- Joins a press ram to the ball nut that drives it, and keeps them on one axis. Positions run rearward from the ram's shoulder, and angles anticlockwise from the right, seen from the front.
- Ram: spigot 27.98 x 15 mm, with three 90° countersinks at 7.3 for M6 cone points, at 90°, 205° and 335°. Its blind bore must breathe as the screw draws out.
- Ball nut: body 27.98 x 40 mm; flange 48 mm, with two flats 40 mm apart that face 135° and 315°, seated at 59, with six 5.5 mm holes on a 38 mm circle at 0°, 45°, 90°, 180°, 225° and 270°.
- Two inductive switches of 1.5 mm range sense this part's ends. Their faces are 24.75 mm from the axis, at 315°, where the flat keeps the ball nut's flange out of their range.
- It travels in a 50 mm bore and lands in front on a urethane ring, 36 to 48 mm across.
- Jam: 5,280 N either way, with 4.7 N m.
- Yearly need: 300.

One 28 mm bore runs right through, so ram and ball nut share an axis without any second fit. The holder is turned from C45, which the inductive switches detect well, and blackened.

- **Length, 59 mm:** 15 for the spigot, 40 for the nut and 4 between them. A 2 mm vent opens into that gap, 17 mm from the front.
- **Outside, 48 mm:** 0.75 mm from the switches, half their range, and 1 mm clear of the bore. It covers the whole stop ring.
- **Wall, 10 mm:** it leaves 2.5 mm on each side of the six M5 threads and gives the radial M6 screws a long thread. In a pull each M5 takes 5,280 / 6 = 880 N, or 62 MPa on 14.2 mm².
- **Radial threads:** they sit 7.5 mm from the front, 0.2 mm behind the ram's countersinks, so the cones pull its shoulder tight. They also carry the torque, and in a pull they hold the ram: 5,280 / 3 = 1,760 N each, or 88 MPa in shear on 20.1 mm², which a hardened M6 set screw bears easily.

The part in build123d (millimetres):

```python
"""Nut holder. One bore centres ram and ball nut. Three cone screws in the ram's countersinks draw its shoulder tight and carry the nut's torque."""

import functools
import math
from build123d import *

REAR = (0, 1, 0)
UP = (0, 0, 1)
RIGHT = (1, 0, 0)
PITCH = {2.5: 0.45, 3: 0.5, 4: 0.7, 5: 0.8, 6: 1}
PORT_ANGLE = 315
RAM_LOCK = 6
RAM_LOCK_ANGLES = (90, 205, 335)  # uneven, so that the ram fits its holder one way only
HOLDER_D, HOLDER_L, HOLDER_LOCK, HOLDER_VENT, HOLDER_TAP = 48, 59, 7.5, 17, 11.5
NUT_D = 28
NUT_PCD = 38
NUT_ANGLES = (45, 90, 135, 225, 270, 315)
AIR_HOLE = 2


def facing(point, way, x_dir=None):
    """The place at point whose z axis points that way."""
    return Location(Plane(origin=point, z_dir=way, x_dir=x_dir or (REAR if abs(way[0]) == 1 else RIGHT)))


def on_circle(d, angles):
    return [(d / 2 * math.cos(math.radians(a)), d / 2 * math.sin(math.radians(a))) for a in angles]


def on_face(points, y, way, z=0):
    """Places for holes or screws in a face across the axis that looks that way."""
    return [facing((u, y, z + v), way) for u, v in points]


def on_round(d, y, angles):
    """Places on a cylinder about the axis that look outward."""
    return [facing((x, y, z), (x, 0, z), REAR) for x, z in on_circle(d, angles)]


NUT_SCREWS = on_circle(NUT_PCD, [a + PORT_ANGLE for a in NUT_ANGLES])
HOLDER_LOCK_SEATS, HOLDER_VENT_SEAT = on_round(HOLDER_D, HOLDER_LOCK, RAM_LOCK_ANGLES), facing((0, HOLDER_VENT, HOLDER_D / 2), UP)


def section(outside, inside=(), start=0, edge=0.4, axis=Axis.Y):
    """Half section of a turned piece. Steps are (diameter, where it ends[, chamfer]); every outer corner is chamfered."""

    def run(steps):
        points, at = [], start
        for d, to, *chamfered in steps:
            points += [(d / 2, along, chamfered[0] if chamfered else edge) for along in (at, to)]
            at = to
        return points

    outline = run(outside) + run(inside or [(0, outside[-1][1])])[::-1]
    points = []
    for k, (r, along, size) in enumerate(outline):
        here = Vector(r, along)
        come, go = here - Vector(outline[k - 1][:2]), Vector(outline[(k + 1) % len(outline)][:2]) - here
        size = min(size, round(0.4 * min(come.length, go.length), 1))
        if r and size and come.cross(go).Z > 0:
            points += [here - come.normalized() * size, here + go.normalized() * size]
        else:
            points.append(here)
    with BuildSketch(Plane.XY if axis == Axis.Y else Plane.XZ) as half:
        Polygon(*[(p.X, p.Y) for p in points], align=None)
    return half.sketch


@functools.cache
def hole(*steps, point=False, mouth=0):
    """What drills take out below z = 0. Steps are (diameter, depth)."""
    outline, top = [(0, 0)], 0
    for d, depth in steps:
        outline += [(d / 2, -top), (d / 2, -depth)]
        top = depth
    if mouth:
        outline[1:2] = [(steps[0][0] / 2 + mouth, 0), (steps[0][0] / 2, -mouth)]
    with BuildPart() as cutter:
        with BuildSketch(Plane.XZ):
            Polygon(*outline, (0, -top - 0.3 * d * point), align=None)
        revolve(axis=Axis.Z)
    return cutter.part


def tapped(d, depth):
    return hole((d, depth), (d - PITCH[d], depth + 3 * PITCH[d]), point=True)


def cross_hole(d, outside, inside):
    """Through one wall, between these two diameters."""
    return hole((d, (outside - inside) / 2 + 1))


with BuildPart() as holder:
    revolve(section([(HOLDER_D, HOLDER_L)], [(NUT_D, HOLDER_L)]), Axis.Y)
    with Locations(*on_face(NUT_SCREWS, HOLDER_L, REAR)):
        add(tapped(5, HOLDER_TAP), mode=Mode.SUBTRACT)
    with Locations(*HOLDER_LOCK_SEATS):
        add(cross_hole(RAM_LOCK, HOLDER_D, NUT_D), mode=Mode.SUBTRACT)
    with Locations(HOLDER_VENT_SEAT):  # the ram's bore breathes here as the screw draws out
        add(cross_hole(AIR_HOLE, HOLDER_D, NUT_D), mode=Mode.SUBTRACT)

result = holder.part
```
